This housing holds the thrust bearings of a linear stage's screw and also centres the motor's bracket on the screw. Lengths run toward the motor from the inner face of a 12 mm thick support with a 34 mm bore. Behind it come a 13 mm plate with a 34.5 mm passage, then the bracket, with a 34 mm register 5 deep, chamfered 0.5 at its mouth. Four M3 threads in the support lie on a 40 mm circle. Two 12 × 28 × 8 bearings sit side by side from 2 to 18; a ring threaded M30 × 1, 7 mm long, clamps their outer rings. On the carriage side go a 16 × 24 × 3 lip seal and, outermost, a 32 × 24 × 6 buffer ring that must stand 3 proud. Whatever lies ahead of the support shortens the stroke; a trough leaves 26 mm of radius there. Thrust is 1,290 N either way, and the buffer takes blows of 3 kN. The yearly need is 500.

Between the 28 mm bearings and the 34 mm bore there are only 3 mm of wall, and under 2 mm beside the M30 thread. C45 steel takes a fine thread there and grows with the bearings. Register, bearing seat and thread are turned in one chucking, so they share an axis; nickel plating keeps off rust.

The flange goes on the carriage side, so buffer blows press it against the support. It is 48 mm across and only 5 thick, to spare stroke. Thrust the other way hangs on four M3 screws, 323 N each.

From the flange's face inward come 3 mm of buffer pocket, 3 of seal and a 1 mm web, then the bearing seat at 7. The web is thin, but the outer ring bears mostly outside the 24 mm seal pocket, where the metal is 4 thick. The 33.96 mm body runs 27 mm past the support's inner face, 2 mm into the bracket, 0.5 of it chamfer; the chamfer at the bracket's mouth takes another 0.5, so 1 mm is left to centre it. That is a short register: it centres the bracket but can't square it.

The part in CadQuery (millimetres):

```python
"""Bearing cartridge. Z runs toward the motor from the flange's face; the support's inner face lies at Z = 5."""

import cadquery as cq

CLEARANCE = {3: 3.4, 4: 4.5, 5: 5.5}
COUNTERBORE = {3: 6, 4: 8, 5: 10}
LEAD_IN, EDGE_BREAK = 0.5, 0.3
NUT_D = 32
BUFFER_D = NUT_D
BUFFER_RECESS = 3
BUFFER_SEAT = BUFFER_D + 0.4
FLANGE_D, FLANGE_T, FLANGE_PCD, FLANGE_CBORE = 48, 5, 40, 3.2
CARTRIDGE_D = 34
CARTRIDGE_L = 32
CARTRIDGE_PLAY = 0.04
FIXED_D = 28
FIXED_W = 8
SEAL_D = 24
SEAL_W = 3
BEARING_SEAT = 7
WEB_BORE = 19  # of the web that the seal is pressed against
RETAINER_SEAT = BEARING_SEAT + 2 * FIXED_W
RETAINER_D = 30
THREAD_RELIEF = 2
RELIEF_D = RETAINER_D + 0.2

body = CARTRIDGE_D - CARTRIDGE_PLAY
relief_top = RETAINER_SEAT + THREAD_RELIEF / 2
relief_bottom = RETAINER_SEAT - THREAD_RELIEF / 2
seal_end = BUFFER_RECESS + SEAL_W

# Half section, as (radius, height)
profile = [
    # flange and body
    (FLANGE_D / 2 - LEAD_IN, 0),
    (FLANGE_D / 2, LEAD_IN),
    (FLANGE_D / 2, FLANGE_T),
    (body / 2, FLANGE_T),
    (body / 2, CARTRIDGE_L - LEAD_IN),
    (body / 2 - LEAD_IN, CARTRIDGE_L),
    # retainer's thread and its relief
    (RETAINER_D / 2, CARTRIDGE_L),
    (RETAINER_D / 2, relief_top),
    (RELIEF_D / 2, relief_top),
    (RELIEF_D / 2, relief_bottom),
    # H7, for two 7001 bearings
    (FIXED_D / 2 + EDGE_BREAK, relief_bottom),
    (FIXED_D / 2, relief_bottom - EDGE_BREAK),
    (FIXED_D / 2, BEARING_SEAT),
    # web
    (WEB_BORE / 2, BEARING_SEAT),
    (WEB_BORE / 2, seal_end),
    # seal
    (SEAL_D / 2, seal_end),
    (SEAL_D / 2, BUFFER_RECESS + EDGE_BREAK),
    (SEAL_D / 2 + EDGE_BREAK, BUFFER_RECESS),
    # buffer
    (BUFFER_SEAT / 2, BUFFER_RECESS),
    (BUFFER_SEAT / 2, EDGE_BREAK),
    (BUFFER_SEAT / 2 + EDGE_BREAK, 0),
]

cartridge = (
    cq.Workplane("XZ")
    .polyline(profile)
    .close()
    .revolve(360, (0, 0), (0, 1))
    .faces("<Z")
    .workplane(origin=(0, 0, 0))
    .polarArray(FLANGE_PCD / 2, 45, 360, 4)
    .cboreHole(CLEARANCE[3], COUNTERBORE[3], FLANGE_CBORE)
)

result = cartridge
```
